One angle piece does four jobs in a bolt-together bird: toes, neck, upper beak and lower beak. Positions run from its outside corner.

- Toe: the ankle screw lies 56 mm back and a second leg's screw 26 mm back. The desk is 19 mm below the outer toe's upper face; the middle and inner toes lie 2 and 3 mm higher in the stack, and their tips stay clear of the desk by as much.
- Neck: screws at 6 and 46 mm along the long side hold the head and its stay. Two more, 6 and 16 mm along the short side, go into the chest board.
- Upper beak: one screw at 56 mm.
- Lower beak: screws at 46 and 56 mm. The short sides are hooks; a finger caught between them while the drive stalls loads each with 5.5 N.
- All screws are M3 with 5.6 mm heads, on a 10 mm grid.
- Up to three of these and one similar piece are stacked under one screw.
- Children handle it indoors.
- 110,000 a year.

At 110,000 a year one stamping die pays, so a single shape covers all four jobs. It is 1 mm DC01 steel, 8 mm wide and nickel-plated.

The long leg is 60 mm with six 3.2 mm holes from 6 to 56 mm. The short one is 19 mm with two. The first holes lie 6 mm from the corner, so their edges stay 2.4 mm clear of the bend and screw heads sit on flat metal. The inside bend radius is 1 mm, and the free corners are rounded to 0.8 mm for small hands.

The caught finger is the hard case. At the upper beak's first free hole, 46 mm from the hook, the section is 4.8 x 1² / 6 = 0.8 mm³, so the stress is 5.5 x 46 / 0.8 = 320 MPa. This soft steel yields at 280 MPa at most, so the hook will take a set. Stock 1.5 mm thick would cure it, but would make every bracket and every stack half as thick again. So the steel must change instead: HC420LA, also 1 mm thick, yields at no less than 400 MPa, which clears 320, and it still takes the 1 mm bend.

The part in build123d (millimetres):

```python
"""Long bracket."""

from build123d import *

PITCH = 10
HOLE = 3.2
BRACKET_W, BRACKET_T, BEND_R, BRACKET_CORNER = 8, 1, 1, 0.8
FIRST_HOLE = 6
LONG_LEG = 60
CLAW_LEG = 19
LONG_HOLES = [FIRST_HOLE + PITCH * k for k in range(6)]
SHORT_HOLES = LONG_HOLES[:2]
leg_x = LONG_LEG
holes_x = LONG_HOLES
leg_z = CLAW_LEG
holes_z = SHORT_HOLES
t = BRACKET_T
radius = BEND_R
hole = HOLE

with BuildPart() as bracket:
    with BuildSketch(Plane.XZ) as section:
        Polygon((0, 0), (leg_x, 0), (leg_x, t), (t, t), (t, leg_z), (0, leg_z), align=None)
        fillet(section.vertices().sort_by_distance((t, t, 0))[0], radius)
        fillet(section.vertices().sort_by_distance((0, 0, 0))[0], radius + t)
    extrude(amount=BRACKET_W / 2, both=True)
    fillet(bracket.edges().filter_by(Axis.Z).group_by(Axis.X)[-1] + bracket.edges().filter_by(Axis.X).group_by(Axis.Z)[-1], BRACKET_CORNER)
    with Locations(*[(x, 0, t) for x in holes_x]):
        Hole(hole / 2, t)
    with Locations(*[Location((t, 0, z), (0, 90, 0)) for z in holes_z]):
        Hole(hole / 2, t)

result = bracket.part
```
